Design the pin that joins a lift actuator to its lugs. The actuator raises a patient in a walking trainer, and the same pin serves at its foot and at its rod end: 60 a year.

The actuator's eye is 22 mm wide with a 12 mm bore. It sits between two steel lugs, each 8 mm thick and 23 mm apart, with 12 mm reamed holes in line. The actuator pushes with up to 9 kN. At the rod end the parts turn through about 80° in a full lift, slowly, some dozens of times a day.

The pin goes in from one side only. It must not work its way out, yet a fitter must be able to remove it with hand tools when the actuator is changed. Indoor use, dry.

Nine kilonewtons in double shear is mild for a 12 mm pin: 9,000 / (2 × 112 mm²) = 40 MPa. Bending decides the steel. Taking half the load 10 mm from each lug's middle gives 45 N m, and 45,000 / 168 mm³ = 268 MPa. That is too much for mild steel, so the pin is turned from 42CrMo4.

At the rod end steel turns on steel, with no bush. The pin is free in eye and lugs alike, so it may turn in the eye, under up to 9,000 / (12 × 22) = 34 MPa, or in the lugs, under up to 9,000 / (12 × 16) = 47 MPa. Without grease the pin and its holes would gall and wear, so the fitter greases the pin when it goes in, and again at each service. A lithium grease with molybdenum disulphide suits such slow turning under load. The pin has to come out to be greased again, and the lift must be propped first, or it drops.

The shank is 11.96 mm across and slides into eye and lugs by hand. A 16 mm head, 3 mm thick, stops it on one side. On the other, a groove 9 mm in diameter and 1.15 mm wide takes a snap-on DIN 6799 clip, which comes off with a screwdriver.

The lugs measure 39 mm over their outer faces. The groove starts 39.6 mm from the head, so the clip always finds it. A 0.7 mm chamfer on the end leads the pin through both lugs.

The part in CadQuery (millimetres):

```python
"""Ram pin. A headed pin with a groove for a DIN 6799 clip 9. It is greased when it goes in, and at each service."""

import cadquery as cq

PLATE_T = 8
RAM_CLIP = (9, 1.15)  # the groove of a DIN 6799 clip 9
RAM_PIN_D = 12
RAM_EYE_W = 22
SHAFT_PLAY = 0.04

RAM_PIN_L = RAM_EYE_W + 1 + 2 * PLATE_T
RAM_GROOVE = RAM_PIN_L + 0.6

r, g, (groove, width) = (RAM_PIN_D - SHAFT_PLAY) / 2, -RAM_GROOVE, RAM_CLIP
pin = (
    cq.Workplane("XZ")
    .polyline([
        (0, 3), (7.5, 3), (8, 2.5), (8, 0), (r, 0),
        (r, g), (groove / 2, g), (groove / 2, g - width), (r, g - width),
        (r, g - 3.3), (r - 0.7, g - 4), (0, g - 4),
    ])
    .close()
    .revolve(360, (0, 0, 0), (0, 1, 0))
)

result = pin
```
